Battery changes on this drone are done by hand in the field: the pack rides on a tray that slides in from behind, between two guides under the frame plate. Design the guide. The same piece, turned half round, serves the other side.
Datum: plate underside on the aircraft's centreline, x sideways, y aft, mm.
- Screws, 2.9 mm tapping, from above at x 35.5, y 66 and 134.
- Tray: 2 thick, top face 4 below the plate, edges at x 30.
- The tray's ears stop against the guide's rear end at y 150. A thumb screw through one ear then locks the tray to the frame for flight.
- A spring finger in the tray's edge has a barb with 30° ramps. It stands 1.3 proud of the edge at y 100 and should click in.
- Pack and tray weigh 0.85 kg and land at 2 g.
- 6,000 a year.

A landing puts only about 8 N on each guide, so the shape follows the hand that pushes the tray in. Glass-filled nylon, moulded with one slide for the groove, does it.

The groove is 2.4 mm high for the 2 mm tray, with another 0.4 mm beside its edge. Its lips hold 3 mm of the tray. The lower one carries the pack and is 2.6 mm thick. The upper one keeps the tray from lifting and is 1.8 mm. Over the last 8 mm at each end both lips flare by 1.5 mm, so the tray finds its way in without looking.

Halfway along, a notch 1 mm deep takes the finger's barb. Its sloping sides match the barb's ramps, so a firm pull frees it again once the thumb screw is undone. The catch only keeps the tray in place while the screw is out; the screw holds it in flight. The guide is 100 mm long, from y 50 to 150. Screws and notch lie symmetrically about its middle and both ends are flared, which is what lets one mould serve both sides.

CAD program (CadQuery, mm):

```python
"""Tray guide."""

import math
import cadquery as cq

PLATE_T = 2
DRAFT = 1
TAP_PILOT = 2.3
TRAY_HALF = 30
TRAY_DROP = 4
TRAY_PLAY = 0.4
GUIDE_X, GUIDE_H, GUIDE_Y, GUIDE_FLARE = (27, 32.6), 8.6, (50, 150), (1.5, 8)  # both lips flare at both ends: by how much, over what length
GUIDE_SCREW_X, GUIDE_SCREWS = 35.5, (66, 134)
CATCH_Y = sum(GUIDE_Y) / 2
CATCH_BARB = 0.9
CATCH_RAMP = 1 / math.tan(math.radians(30))  # length of its ramps for each mm of their height


def boss(at, d, z0, z1, draft=DRAFT):
    """A drafted round, d across at z0, that narrows toward z1; a negative draft widens it."""
    h = abs(z1 - z0)
    return cq.Solid.makeCone(d / 2, d / 2 - h * math.tan(math.radians(draft)), h, cq.Vector(*at, z0), cq.Vector(0, 0, z1 - z0))


def pilot(at, z0, z1):
    """The cored hole that a tapping screw enters at z0."""
    return boss(at, TAP_PILOT + 0.1, z0, z1, 0.6)


def block(x0, x1, y0, y1, z0, z1, draft=DRAFT):
    """A drafted block that narrows from z0 toward z1."""
    lean = abs(z1 - z0) * math.tan(math.radians(draft))
    return (
        cq.Workplane("XY", origin=((x0 + x1) / 2, (y0 + y1) / 2, z0))
        .rect(x1 - x0, y1 - y0)
        .workplane(offset=z1 - z0)
        .rect(x1 - x0 - 2 * lean, y1 - y0 - 2 * lean)
        .loft(ruled=True)
    )


def guide_groove():
    """What lies inboard of the guide's wall, less its two lips; and the notch for the tray's catch."""
    x0, x1, (y0, y1), (flare, run) = GUIDE_X[0], TRAY_HALF + TRAY_PLAY, GUIDE_Y, GUIDE_FLARE

    def section(y, wider):
        top, under = TRAY_PLAY - TRAY_DROP + wider, -TRAY_DROP - PLATE_T - wider
        edge = [(x0 - 5, 5), (x1, 5), (x1, top + 1.8), (x0, top + 1.7), (x0, top + 0.1), (x1, top), (x1, under), (x0, under - 0.04), (x0, -GUIDE_H - 5), (x0 - 5, -GUIDE_H - 5)]
        return cq.Wire.makePolygon([cq.Vector(x, y, z) for x, z in edge], close=True)

    groove = cq.Solid.makeLoft([section(*row) for row in ((y0 - 5, flare), (y0, flare), (y0 + run, 0), (y1 - run, 0), (y1, flare), (y1 + 5, flare))], True)
    notch = [cq.Wire.makePolygon([cq.Vector(x, CATCH_Y + u * half, z) for u, z in ((-1, -TRAY_DROP - PLATE_T), (1, -TRAY_DROP - PLATE_T), (1, TRAY_PLAY - TRAY_DROP), (-1, TRAY_PLAY - TRAY_DROP))], close=True)
             for x, half in ((x1, 0.7 + CATCH_RAMP * CATCH_BARB), (x1 + CATCH_BARB + 0.1, 0.7 - CATCH_RAMP * 0.1))]
    return cq.Workplane(obj=groove).union(cq.Workplane(obj=cq.Solid.makeLoft(notch, True)))


guide = block(GUIDE_X[0] - 1, GUIDE_X[1], *GUIDE_Y, 0, -GUIDE_H)
for y in GUIDE_SCREWS:
    guide = (
        guide.union(cq.Workplane(obj=boss((GUIDE_SCREW_X, y), 6.4, 0, -GUIDE_H)))
        .union(block(GUIDE_X[1] - 1, GUIDE_SCREW_X, y - 2, y + 2, 0, -GUIDE_H))
        .cut(cq.Workplane(obj=pilot((GUIDE_SCREW_X, y), 0, -GUIDE_H)))
    )

result = guide.cut(guide_groove())
```
